In a robot joint this hollow shaft carries the motor's magnet ring and drives the reducer's wave generator at up to 2500 rpm with 3 N m. From the generator's rear face as zero, the generator has a 29 mm bore in front and six M3 threads, 5.5 mm deep, on a 35.5 mm circle. Behind it follow the magnet ring, bore 51 mm, from 1.5 to 18.5 mm; a ball bearing, bore 25 mm, from 25.5 to 32.5 mm; and a 2 N m brake up to 48.5 mm, whose 13 mm long hub has a 25 mm bore with a flat 12 mm from the axis. An encoder ring of the same bore stops on the shaft's end at 52.5 mm. A 20 mm cable tube passes through everything and must not touch. Build 20 a year.

Everything here has to run true about one axis, so the shaft is turned from C45, with the flat milled afterwards.

A 3 mm spigot centres it in the generator's bore. Six M3 x 20 pass through the 15 mm long hub and grip 5 mm of thread. The hub is 50.95 mm across, which leaves a thin gap for adhesive, and a 55 mm collar sets the magnet ring's position. At 3 N m the bond sees only about 0.06 MPa.

The bore is 21 mm and clears the cable tube by 0.5 mm all round. With the 25 mm bearing seat that leaves a wall of 2 mm, and 1.5 mm at the flat. In torsion the brake's 2 N m stress it with less than 2 MPa. The brake hub also presses on the flat's edge, 3.5 mm off centre, with about 570 N, and this bends the wall: taken as a free ring as long as the hub, to about 240 MPa. Normalised C45 yields at about 305 MPa, so the wall holds.

The flat is 0.5 mm deep and starts just behind the bearing, so the bearing keeps a full round seat. It drives the brake hub and gives the encoder ring's set screw a face to press on.

The part in FreeCAD (millimetres):

```python
"""Large rotor shaft. The wave generator's rear face lies at z = -16, and the tail points to +z."""

import math
import FreeCAD as App
import Part
from FreeCAD import Vector

Z = Vector(0, 0, 1)
CLEAR = {2.5: 2.9, 3: 3.4, 4: 4.5, 5: 5.5, 6: 6.6, 8: 9}
PLAY = 0.04  # half of PLAY comes off the diameter of this shaft's spigot
BOND = 0.05
LEAD_IN = 0.5

# high-torque strain wave unit, size 25
unit_z = -49.5
bore = 29
input_z = 33.5
input_pcd = 35.5
input_m = 3

# frameless motor 85 x 13 in its own housing
stack = 13
winding = 5.5
rotor_bore = 51
collar = 1.5
hub_l = 15
can_end = 9

# rear bearings, brake, encoders and board
tail_d = 25
tail_bore = 21
brake_h = 16

HUB_SCREWS = 6
MAGNET_OVER = 2
FLAT_DEEP = 0.5
RING_T = 4

hub_z = unit_z + input_z
stack_z = hub_z + collar + MAGNET_OVER
wall_z = stack_z + stack + winding + 1.5
brake_z = wall_z + can_end
carrier_z = brake_z + brake_h
tail_z = carrier_z + RING_T


def polar(r, angle, z=0.0):
    return Vector(r * math.cos(math.radians(angle)), r * math.sin(math.radians(angle)), z)


def spaced(count):
    """Angles of a screw ring, set off by half a step."""
    return [(k + 0.5) * 360 / count for k in range(count)]


def ring(pcd, angles, z=0.0):
    return [polar(pcd / 2, a, z) for a in angles]


def half_section(points):
    """Corners (radius, z) of a round piece, to be revolved about z."""
    corners = [Vector(r, 0, z) for r, z in points]
    return Part.Face(Part.makePolygon(corners + corners[:1]))


def rotor_shaft_profile():
    """The outside from the tail to the collar, and from the spigot to the collar."""
    tail, hub, collar_r, back = tail_d / 2, (rotor_bore - BOND) / 2, rotor_bore / 2 + 2, hub_z + hub_l
    spigot = (bore - PLAY / 2) / 2
    front = [(spigot - 0.3, hub_z - 3), (spigot, hub_z - 2.7), (spigot, hub_z)]
    rear = [(tail - 0.4, tail_z), (tail, tail_z - 0.4), (tail, back), (hub - LEAD_IN, back), (hub, back - LEAD_IN), (hub, hub_z + collar), (collar_r, hub_z + collar)]
    return rear, [*front, (collar_r, hub_z)]


rear, front = rotor_shaft_profile()
profile = half_section([(tail_bore / 2, tail_z), *rear, *front[::-1], (tail_bore / 2, front[0][1])])
shaft = profile.revolve(Vector(0, 0, 0), Z, 360)

holes = [Part.makeCylinder(CLEAR[input_m] / 2, hub_l, p, Z) for p in ring(input_pcd, spaced(HUB_SCREWS), hub_z)]

# the flat drives the brake disc and the encoder ring
flat = Part.makeBox(2, tail_d, 2 * brake_h, Vector(FLAT_DEEP - tail_d / 2 - 2, -tail_d / 2, brake_z + 0.5))

result = shaft.cut(holes + [flat])
Part.show(result)
```
